Three sensor cables run along the underside of a plate and leave a measuring frame at its edge. A tug outside should stop at a clamp there and not reach the sensors.

- Cables: three, screened, 5.4 mm in diameter, side by side against the plate.
- Plate: 9.5 mm thick, with M3 threads right through, 22 mm apart, across the cables' run. Its edge is 4.5 mm behind the line of the threads; the clamp must not stick out past it.
- The cables may bend sharply as they leave the clamp, and their jackets must not be cut.
- The clamp is taken off whenever a sensor is moved, with a hex key.
- Clean room, isopropanol wipes.
- 160 a year.

The cables set the width: three at a pitch of 5.6 mm make a groove 16.8 mm wide. It is 4.8 mm deep, so each jacket is squeezed by 0.6 mm against the plate. Whether that grip is enough for a hard tug is to be tested.

At this number a mould won't pay, so I mill the clamp from 6061-T6 bar, then tumble and anodise it. It is 29 mm long, 9 mm high and 7 mm wide, which keeps it 1 mm inside the plate's edge. The groove's mouths are rounded by 1.5 mm, so a cable that turns off there lies on a curve and not on an edge.

Two M3 × 16 screws pass through 3.4 mm holes and use 7 mm of the plate's thread. The metal between hole and groove is only 0.9 mm, the price of the 22 mm pitch.

CAD program (build123d, mm):

```python
"""Cable clamp."""

from build123d import *

CLEAR = {2: 2.4, 3: 3.4, 4: 4.5}
CABLE_D = 5.4
CLAMP_L, CLAMP_W, CLAMP_H, CLAMP_PITCH = 29, 7, 9, 22
CABLE_PITCH = CABLE_D + 0.2
GROOVE_W, GROOVE_H = 3 * CABLE_PITCH, CABLE_D - 0.6  # the groove squeezes the jackets
GROOVE_R, GROOVE_MOUTH_R = 1.8, 1.5  # the cables bend over rounded mouths


def clamp_groove():
    with BuildSketch(Plane.XZ) as sketch:
        RectangleRounded(GROOVE_W, 2 * GROOVE_H, GROOVE_R)
    return sketch.sketch


with BuildPart() as clamp:
    Box(CLAMP_L, CLAMP_W, CLAMP_H, align=(Align.CENTER, Align.CENTER, Align.MAX))
    extrude(clamp_groove(), CLAMP_W, both=True, mode=Mode.SUBTRACT)
    front, _, back = clamp.edges(Select.NEW).group_by(Axis.Y)
    fillet(front + back, GROOVE_MOUTH_R)
    with GridLocations(CLAMP_PITCH, 0, 2, 1):
        Hole(CLEAR[3] / 2)

result = clamp.part
```
